Design the spring behind a breaker's test button. It returns the button and is also the moving half of the test switch. One per breaker, 500,000 a year.

Origin on the axis of a 2.4 mm plastic post, x toward the operator, y up. The button's finger waits at x = 1.8, between y = -3.4 and -4.8, and moves 1.2 mm toward negative x. A flat metal contact faces it at x = -0.75, from y = -6.2 down to -15.7. The two must stay apart until the button is pressed, and touch before its travel ends. A 1.4 mm peg at (-4, 1.4) takes the reaction, and a thin wire is soldered on near it. The test current is about 70 mA. The button needs at least 0.5 N to return.

The button moves only 1.2 mm, but the gap to the contact is over 2 mm, so the spring has to magnify the stroke. A torsion spring on the post does this with one long leg.

The finger pushes 4.1 mm from the axis and the leg is 12.5 mm long, so its end would move 1.2 x 12.5 / 4.1 = 3.7 mm. The gap is 2.15 mm, and the leg touches after about 0.7 mm of button travel.

The wire is 0.4 mm stainless 301, in 3.3 turns on a 1.6 mm radius. That gives about 6.7 N·mm per radian. Wound 25° at fitting, it returns the button with about 0.7 N. The 2.8 mm inside stays free of the post as the coil tightens. The short leg, 5 mm long, bears on the peg and takes the wire. Solder does not wet stainless steel well, so the spring is nickel-plated.

CAD program (build123d, mm):

```python
"""Test spring, drawn as fitted, with its long leg against the waiting finger.
Wind it with that leg 25 degrees further toward positive x: made as drawn, it would not return the button."""

from math import acos, atan2, degrees, hypot
from build123d import *

TEST_PEG = (-4, 1.4)


def polar(r, angle):
    return Vector(r, 0).rotate(Axis.Z, angle)


def bearing(point):
    return degrees(atan2(point[1], point[0])) % 360


def wrap(point, reach, end):
    """Where a coil's first (end = 1) or last leg (-1) leaves it, to pass a point that lies so far out from the axis."""
    return bearing(point) + end * degrees(acos(reach / hypot(*point)))


TEST_SPRING = dict(wire=0.4, r=1.6, pitch=0.45, angles=(0, wrap(TEST_PEG, 2.5, -1) + 1080), legs=(12.5, 5))


def swept(path, wire):
    with BuildPart() as part:
        with BuildSketch(Plane(path @ 0, z_dir=path % 0)):
            Circle(wire / 2)
        sweep(path=path)
    return part.part


def wound(wire, r, pitch, angles, legs, hooks=(0, 0), bend=0):
    rise = pitch * (angles[1] - angles[0]) / 360
    with BuildLine() as path:
        add(Edge.make_helix(pitch, rise, r).rotate(Axis.Z, angles[0]))
        for angle, leg, hook, way, z in zip(angles, legs, hooks, (-90, 90), (0, rise)):
            root = polar(r, angle) + (0, 0, z)
            tip = root + polar(leg, angle + way)
            FilletPolyline(root, tip, tip + (0, 0, hook), radius=bend) if hook else Line(root, tip)
    return swept(path.wire(), wire)


result = wound(**TEST_SPRING)
```
